This link joins shoulder and elbow on the robot's right side. Origin: shoulder axis in the robot's mid-plane; y left, z 700 to the elbow axis.

- Shoulder reducer: face y −150, pilot Ø166×3; M10 in three groups, one upward: three on R72, 16° apart, two on R54, ±11°.
- Elbow reducer: face y −135, pilot Ø120×3; M8 in three groups, one downward: four on R51, 17° apart, two on R36, ±13°.
- A Ø29 cable sleeve enters at z 275, y −133 (hole Ø62, M6 at x ±48), and must swing out forward between z 355 and 566.
- Buffer seats: x 70, z 200 and x −47, z 162, y −110, M6 at ±15; x ±61, z 595, y −148, M4 at ±10.
- Outer side, M8: brackets x 0, z 175/470/595, y −240; clips x ±56, z 245/445, y −248.
- Inside the box, M6 at z 390, y −211: harness clamp x 0, earth x 34.
- Oil: a 44 × 3 O-ring in each pilot's floor; the elbow reducer is filled along its axis, through an M10 plug hole on the outer side, y −192.
- Zero setting, x 0: Ø6 pointer pin at z 611, y −135, for the elbow; mark at z 146, y −80, for the shoulder.

Peaks: 3,060 Nm bending, 2,450 Nm twist. Coolant mist. 1,500 yearly.

Twist rules this shape, because the arm hangs on one side and the floor drive wrings it. A closed box is best: about 150 × 94 mm between wall centres and 10 mm thick, it bears 2.45 × 10⁶ / (2 × 14,100 × 10) = 9 MPa.

A hollow box with two hubs is a sand casting. I take ductile iron for stiffness and toughness. Oval openings by the hubs, 80 × 48 and 68 × 36 mm, hold the core and let the sand out.

The sleeve's way out breaks the box. The window therefore takes in the inner face and front corner, the wall swells to 16 mm along it, and its rear upper corner has a 45 mm radius. I expect about 175 MPa there at peak twist, to be confirmed by strain gauges.

Reducer screws go in from outside, with open pockets over the outer groups. Buffers, brackets and clips get cast pads and bosses, so only small faces are milled.

The model, in build123d:

```python
"""Lower arm."""

from collections import namedtuple
from functools import cache
from math import acos, cos, radians, sin, tan
from build123d import *

X, Y, Z = Vector(1, 0, 0), Vector(0, 1, 0), Vector(0, 0, 1)


def polar(r, angle):
    return r * cos(radians(angle)), r * sin(radians(angle))


def across(way):
    """The two axes that lie in a face which looks along way."""
    return (Y, Z) if abs(way.X) > 0.9 else (X, Z) if abs(way.Y) > 0.9 else (X, Y)


def spots(centre, way, offsets):
    u, v = across(way)
    return [Vector(centre) + u * a + v * b for a, b in offsets]


def ring(d, count, first=0):
    return [polar(d / 2, first + 360 * k / count) for k in range(count)]


def grid(us, vs):
    return [(u, v) for u in us for v in vs]


def groups(rows):
    """Screws in three groups, between a reducer's three cranks: rows of (radius, angles)."""
    return [polar(r, 90 + 120 * k + a) for k in range(3) for r, angles in rows for a in angles]


LEAD_IN = 0.5
Pocket = namedtuple("Pocket", "name at way size depth over fit turn lead ground", defaults=(0, 4, False, 0, (LEAD_IN, LEAD_IN), False))
Facing = namedtuple("Facing", "name at way size over", defaults=(5,))
Groove = namedtuple("Groove", "name at way inside width depth")
Holes = namedtuple("Holes", "name at way d depth kind point fine", defaults=("drilled", 140, 0))  # fine: a pitch other than the coarse one
JIG_POINT = 118
PITCH = {3: 0.5, 4: 0.7, 5: 0.8, 6: 1.0, 8: 1.25, 10: 1.5, 12: 1.75, 16: 2.0}
TAP_DRILL = {3: 2.5, 4: 3.3, 5: 4.2, 6: 5.0, 8: 6.8, 10: 8.5, 12: 10.2, 16: 14.0}
CLEAR = {3: 3.4, 4: 4.5, 5: 5.5, 6: 6.6, 8: 9, 10: 11, 16: 18.5}
DRAFT, STOCK = 1.5, 3
SQUEEZED = 0.8
CORD = 3
HUB_RING = 44
LEAN = tan(radians(DRAFT))
MARK_D, POINTER_D = 3, 6  # an axis is at zero where its mark faces a pointer or a second mark; this sets the turn counter
LOWER_ARM = 700
Reducer = namedtuple("Reducer", "name flange_d flange_t body_d spigot_h output_d output_z bore case_screw case_holes screw holes ratio kg")
REDUCER_2 = Reducer("Reducer 2", 221, 22, 182, 30, 166, 45, 30, 10, ring(202, 16, 11.25), 10, groups([(72, (-16, 0, 16)), (54, (-11, 11))]), 145, 13.9)
REDUCER_3 = Reducer("Reducer 3", 159, 18, 134, 12, 120, 38, 24, 6, ring(147, 16, 11.25), 8, groups([(51, (-25.5, -8.5, 8.5, 25.5)), (36, (-13, 13))]), 141, 6.3)
PILOT = 3  # how deep an output sits in its link
CABLE_HOLE_D = 62
Gland = namedtuple("Gland", "name hole bore flange screws")
LARGE_GLAND = Gland("Large gland", CABLE_HOLE_D, 53, (114, 70, 20), grid((-48, 48), (0,)))
HARNESS_SLEEVE = 29
SLEEVE_GLAND = LARGE_GLAND._replace(name="Sleeve gland", bore=HARNESS_SLEEVE)
GLAND_SEAT = (LARGE_GLAND.flange[0] + 4, LARGE_GLAND.flange[1] + 4, 20)
SEAT_2 = -108
SEAT_3 = -100
HUB_2, HUB_3 = SEAT_2 - REDUCER_2.output_z + PILOT, SEAT_3 - REDUCER_3.output_z + PILOT
HUB_2_R, HUB_3_R, HUB_2_TOP, HUB_3_TOP, HEAD_SINK = 98, 69, -183, -169, 6
ARM_PARTING, ARM_WALL = -165, 10
ARM_ROWS = [(-78, 44, -156, -194), (-42, 78, -155, -206), (0, 93, -154, -218), (60, 94, -153, -229), (120, 92, -152, -233),
            (200, 89, -133, -234), (400, 80, -130, -234), (570, 71, -131, -230), (630, 69, -138, -220), (700, 65, -140, -200)]  # z, half width, inner and outer y
OVALS = [(66, (80, 48)), (LOWER_ARM - 44, (68, 36))]
ARM_GLAND, POINTER_3_R = Vector(0, -133, 275), 89
ARM_HOLDER, ARM_EARTH = Vector(0, -211, 390), Vector(34, -211, 390)
ARM_WINDOW = [(-28, 355, 20), (55, 355, 20), (55, 440, 30), (110, 470, 14), (110, 566, 14), (-52, 566, 45), (-52, 470, 30)]
WINDOW_WALL, WINDOW_ROWS = 16, ARM_ROWS[6:8]  # the wall swells inward where the window opens the box, which axis 1 twists
ARM_BOSSES, ARM_BOSS_Y = grid((-56, 56), (245, 445)), -248
BRACKET_BOSSES, BRACKET_BOSS_Y = grid((0,), (175, 470, 595)), -240
Damper = namedtuple("Damper", "name size t screw screws at")
DAMPER_2 = Damper("Axis 2 damper", (54, 38, 8), 20, 6, grid((-15, 15), (0,)), [((70, -110, 200), X), ((-47, -110, 162), -X)])
DAMPER_3 = Damper("Axis 3 damper", (22, 36, 5), 12, 4, grid((0,), (-10, 10)), [((61, -148, 595), X), ((-61, -148, 595), -X)])


def facing(at, way):
    u = across(way)[0]
    return Plane(origin=at, x_dir=u - way * u.dot(way), z_dir=way)


def rounded(corners):
    """A closed outline in XY through corners (x, y) or (x, y, radius)."""
    points, arcs = [Vector(*c[:2]) for c in corners], []
    for k, (corner, p) in enumerate(zip(corners, points)):
        if len(corner) < 3:
            arcs.append([p])
            continue
        a, b = (points[k - 1] - p).normalized(), (points[(k + 1) % len(points)] - p).normalized()
        half, r = acos(a.dot(b)) / 2, corner[2]
        arcs.append([p + a * (r / tan(half)), p + (a + b).normalized() * (r / sin(half) - r), p + b * (r / tan(half))])
    edges = []
    for arc, following in zip(arcs, arcs[1:] + arcs[:1]):
        if len(arc) == 3:
            edges.append(Edge.make_three_point_arc(*arc))
        edges.append(Edge.make_line(arc[-1], following[0]))
    return Wire(edges)


def oblong(w, h, r, u=0, v=0):
    return [(u + a * w / 2, v + b * h / 2, r) for a, b in ((-1, -1), (1, -1), (1, 1), (-1, 1))]


def figure(size, grow=0):
    """An outline from a diameter, from an ellipse's (width, height), from (width, height, corner radius) or from a list of corners."""
    if isinstance(size, list):
        return rounded(size).offset_2d(grow) if grow else rounded(size)
    if isinstance(size, tuple) and len(size) == 2:
        return Wire([Edge.make_ellipse(size[0] / 2 + grow, size[1] / 2 + grow)])
    if isinstance(size, tuple):
        return rounded(oblong(size[0] + 2 * grow, size[1] + 2 * grow, size[2] + grow))
    return Wire.make_circle(size / 2 + grow)


def sheet_of(at, way):
    """The sketch plane at a point, with the axes of across()."""
    u, v = across(way)
    return Plane(origin=at, x_dir=u, z_dir=u.cross(v))


def prism(size, at, way, length):
    return Solid.extrude(sheet_of(at, way) * Face(figure(size)), way * length)


def boss(size, at, way, length, edge=0, back=0, draft=DRAFT):
    """A drafted extrusion with a rounded end; with back, it also runs that far the other way."""
    levels = [-back] * bool(back) + [0, length]
    solid = Solid.make_loft([sheet_of(Vector(at) + way * h, way) * figure(size, -0.01 - abs(h) * tan(radians(draft))) for h in levels], ruled=True)
    if edge:
        rims = solid.edges().group_by(Axis((0, 0, 0), way))
        solid = solid.fillet(edge, rims[-1] + (rims[0] if back else []))
    return solid


def spun(profile, at=(0, 0, 0), way=Z):
    """A revolve of corners (radius, height) about the line through at."""
    plane = facing(at, way)
    return Solid.revolve(plane * (Plane.XZ * Face(rounded(profile))), 360, Axis(at, way))


def flow(rows, section, count):
    """A smooth loft through rows of sizes; sections stand at even steps, on curves that never overshoot the rows."""
    rates = [[(v - u) / (b[0] - a[0]) for u, v in zip(a, b)] for a, b in zip(rows, rows[1:])]
    slopes = [rates[0], *([2 * p * q / (p + q) if p * q > 0 else 0 for p, q in zip(a, b)] for a, b in zip(rates, rates[1:])), rates[-1]]
    wires = []
    for i in range(count):
        s = rows[0][0] + (rows[-1][0] - rows[0][0]) * i / (count - 1)
        k = max(j for j in range(len(rows) - 1) if rows[j][0] <= s)
        h = rows[k + 1][0] - rows[k][0]
        t = (s - rows[k][0]) / h
        wires.append(section(*[(1 + 2 * t) * (1 - t) ** 2 * a + t * (1 - t) ** 2 * h * p + t * t * (3 - 2 * t) * b + t * t * (t - 1) * h * q
                               for a, b, p, q in zip(rows[k], rows[k + 1], slopes[k], slopes[k + 1])]))
    return Solid.make_loft(wires)


def drill_depth(holes):
    """How deep the drill's full diameter goes."""
    return holes.depth + {"tapped": 2.5 * (holes.fine or PITCH.get(holes.d, 0)), "reamed": 0 if holes.point == JIG_POINT else 1, "drilled": 0}[holes.kind]


def drill_size(holes):
    return {"tapped": holes.d - holes.fine if holes.fine else TAP_DRILL.get(holes.d), "reamed": round(holes.d, 1) - (0.2 if holes.d <= 13 else 0.5), "drilled": holes.d}[holes.kind]


def cutters(cut):
    """The solids that a machined feature takes away."""
    if isinstance(cut, Holes):
        r, deep = drill_size(cut) / 2, drill_depth(cut)
        profile = list(dict.fromkeys([(0, 1), (cut.d / 2, 1), (cut.d / 2, -cut.depth), (r, -cut.depth), (r, -deep), (0, -deep - r / tan(radians(cut.point / 2)))]))
        return [spun(profile, p, cut.way) for p in cut.at]
    if isinstance(cut, Facing):
        return [prism(cut.size, p, cut.way, cut.over) for p in cut.at]
    if isinstance(cut, Groove):
        r = cut.inside / 2
        return [spun([(r, 1), (r + cut.width, 1), (r + cut.width, -cut.depth), (r, -cut.depth)], p, cut.way) for p in cut.at]
    if cut.fit:
        r, (wide, deep) = cut.size / 2, cut.lead
        return [spun([(0, cut.over), (r + wide, cut.over), (r + wide, 0), (r, -deep), (r, -cut.depth), (0, -cut.depth)], p, cut.way) for p in cut.at]
    return [prism(cut.size, Vector(p) - cut.way * cut.depth, cut.way, cut.depth + cut.over).rotate(Axis(p, cut.way), cut.turn) for p in cut.at]


def zero_mark(at, way):
    return Holes("zero mark", [at], way, MARK_D, 0.5, point=JIG_POINT)


def arm_section(z, half, inner, outer, wall=0):
    """A box with broad chamfers on its outer face, widest at the parting."""
    half, inner, outer, bevel = half - wall, inner - wall, outer + wall, 15 - 0.5 * wall
    side = [(half - LEAN * (inner - ARM_PARTING), inner, 6), (half, ARM_PARTING), (half - LEAN * (ARM_PARTING - outer), outer + bevel, 5), (half - bevel - 2, outer, 5)]
    if wall:
        del side[1]
    return Plane.XY.offset(z) * rounded(side + [(-c[0], *c[1:]) for c in side[::-1]])


@cache
def lower_arm_skin():
    with BuildPart() as skin:
        add(flow(ARM_ROWS, arm_section, 22))
        for side in (-1, 1):  # open pockets over the outer screw groups
            shoulder = [(30, -120, 4), (30, -6, 16), (130, 22, 4), (130, -120, 4)]
            elbow = [(4, 730, 4), (22, 686, 10), (52, 684, 14), (90, 730, 4)]
            for corners, floor in ((shoulder, HUB_2_TOP), (elbow, HUB_3_TOP)):
                add(boss([(side * x, z, r) for x, z, r in corners], (0, -240, 0), Y, 241 + floor, draft=2), mode=Mode.SUBTRACT)
        add([boss((200, 40, 4), (0, -240, z), Y, 110, draft=2) for z in (ARM_ROWS[0][0] - 15, ARM_ROWS[-1][0] + 15)], mode=Mode.SUBTRACT)
        for z, r, face, top in ((0, HUB_2_R, HUB_2, HUB_2_TOP), (LOWER_ARM, HUB_3_R, HUB_3, HUB_3_TOP)):
            add(spun([(0, face + STOCK), (r - 1, face + STOCK), (r, ARM_PARTING), (r - 0.5, top, 3), (0, top)], (0, 0, z), Y).rotate(Axis((0, 0, z), Y), 90))
        add(boss(50, (0, ARM_PARTING, LOWER_ARM), -Y, 40, 3, draft=3))
        fillet(skin.edges(Select.NEW), 3)
        add(boss((149, 92, 10), (11, -160, 182), Y, 80, 5))  # stop lug
        fillet(skin.edges(Select.NEW), 5)
        add([boss(24, p, -Y, -ARM_BOSS_Y - 222, draft=6) for p in spots((0, -224, 0), Y, ARM_BOSSES)])
        fillet(skin.edges(Select.NEW), 5)
        add([boss(30, p, -Y, -BRACKET_BOSS_Y - 218, draft=6) for p in spots((0, -220, 0), Y, BRACKET_BOSSES)])
        fillet(skin.edges(Select.NEW), 5)
        add(boss((145, 46, 5), (0, ARM_PARTING, DAMPER_3.at[0][0][2]), Y, 30, 2, back=6))  # damper pads
        fillet(skin.edges(Select.NEW), 3)
        rib = [Plane.XY.offset(z) * rounded([(x - 8, -138), (x - 6, top, 2), (x + 6, top, 2), (x + 8, -138)]) for z, x, top in ((222, 72, -108), (385, 66, -131))]
        add(Solid.make_loft(rib))
    return skin.part


@cache
def lower_arm_room():
    with BuildPart() as room:
        rows = [(36, *ARM_ROWS[3][1:3], -225), *ARM_ROWS[3:-1], (676, 66, -139, -207)]
        add(flow([(*row, WINDOW_WALL if row in WINDOW_ROWS else ARM_WALL) for row in rows], arm_section, 16))
        add(prism(2 * HUB_2_R - 12, (0, HUB_2_TOP, 0), Y, 60), mode=Mode.SUBTRACT)
        add(prism(2 * HUB_3_R - 6, (0, HUB_3_TOP, LOWER_ARM), Y, 60), mode=Mode.SUBTRACT)
        for (z, size), floor in zip(OVALS, (HUB_2_TOP, HUB_3_TOP)):
            add(prism(size, (0, floor - 8, z), -Y, 70))
        add(prism(CABLE_HOLE_D, ARM_GLAND - Y * 27, Y, 45))
        add(boss(ARM_WINDOW, (0, -115, 0), -Y, -115 - ARM_PARTING, 10))
        add([boss(size, at - Y * 16, Y, 18, draft=6) for size, at in (((28, 54, 8), ARM_HOLDER), (22, ARM_EARTH))], mode=Mode.SUBTRACT)
        add([prism((44, 52, 8), Vector(at) - way * 11, way, 20) for at, way in DAMPER_3.at], mode=Mode.SUBTRACT)
    return room.part


HUB_2_SCREWS = spots((0, HUB_2_TOP + HEAD_SINK, 0), Y, REDUCER_2.holes)
HUB_3_SCREWS = spots((0, HUB_3_TOP + HEAD_SINK, LOWER_ARM), Y, [(-u, -v) for u, v in REDUCER_3.holes])
HUB_FLOORS = [Vector(0, HUB_2 - PILOT, 0), Vector(0, HUB_3 - PILOT, LOWER_ARM)]
ARM_PLUG, POINTER_3 = Vector(0, -192, LOWER_ARM), Vector(0, -135, LOWER_ARM - POINTER_3_R)
LOWER_ARM_CUTS = [
    Pocket("shoulder hub face", [(0, HUB_2, 0)], Y, 2 * HUB_2_R + 6),
    Pocket("shoulder pilot", [(0, HUB_2, 0)], Y, REDUCER_2.output_d, PILOT, 1, True),
    Pocket("gate", [(0, ARM_PARTING - 2, -HUB_2_R - 8)], Y, (56, 20, 9), 0, 22),
    Pocket("elbow hub face", [(0, HUB_3, LOWER_ARM)], Y, 2 * HUB_3_R + 6),
    Pocket("elbow pilot", [(0, HUB_3, LOWER_ARM)], Y, REDUCER_3.output_d, PILOT, 1, True),
    Pocket("O-ring seats", HUB_FLOORS, Y, HUB_RING + 2 * CORD, SQUEEZED * CORD, 1),
    Holes("shoulder screws", [(p.X, HUB_2 - PILOT, p.Z) for p in HUB_2_SCREWS], Y, CLEAR[10], 31),
    Holes("elbow screws", [(p.X, HUB_3 - PILOT, p.Z) for p in HUB_3_SCREWS], Y, CLEAR[8], 32),
    Holes("oil way", [(0, HUB_3 - PILOT, LOWER_ARM)], Y, 8.5, 42),
    Pocket("gland seat", [ARM_GLAND], Y, GLAND_SEAT),
    Holes("gland screws", spots(ARM_GLAND, Y, SLEEVE_GLAND.screws), Y, 6, 13, "tapped"),
    Pocket("holder seat", [ARM_HOLDER], Y, (32, 58, 9)),
    Pocket("earth seat", [ARM_EARTH], Y, 24),
    Holes("holder and earth screws", [ARM_HOLDER, ARM_EARTH], Y, 6, 12, "tapped"),
    Pocket("shoulder head seats", HUB_2_SCREWS, -Y, 18, 0, 60),
    Pocket("elbow head seats", HUB_3_SCREWS, -Y, 14, 0, 60),
    Pocket("plug seat", [ARM_PLUG], -Y, 16, 0, 16),
    Holes("oil plug", [ARM_PLUG], -Y, 10, 12, "tapped"),
    Pocket("equipment bosses", spots((0, ARM_BOSS_Y, 0), Y, ARM_BOSSES), -Y, 26),
    Pocket("bracket bosses", spots((0, BRACKET_BOSS_Y, 0), Y, BRACKET_BOSSES), -Y, 32),
    Holes("equipment holes", spots((0, ARM_BOSS_Y, 0), Y, ARM_BOSSES), -Y, 8, 14, "tapped"),
    Holes("bracket screws", spots((0, BRACKET_BOSS_Y, 0), Y, BRACKET_BOSSES), -Y, 8, 20, "tapped"),
    *[cut for damper in (DAMPER_2, DAMPER_3) for at, way in damper.at for cut in (
        Pocket("damper seat", [at], way, (damper.size[0] + 8, damper.size[1] + 6, 7), 0, 48),
        Holes("damper screws", spots(at, way, damper.screws), way, damper.screw, 14, "tapped"))],
]
ARM_JIG_HOLES = [Holes("pointer", [POINTER_3], Y, POINTER_D, 16, "reamed", JIG_POINT), zero_mark((0, -80, 146), Y)]
blank = lower_arm_skin() - lower_arm_room()
cuts = LOWER_ARM_CUTS + ARM_JIG_HOLES

with BuildPart() as piece:
    add(blank)
    if cuts:
        add([solid for cut in cuts for solid in cutters(cut)], mode=Mode.SUBTRACT)

result = piece.part
```
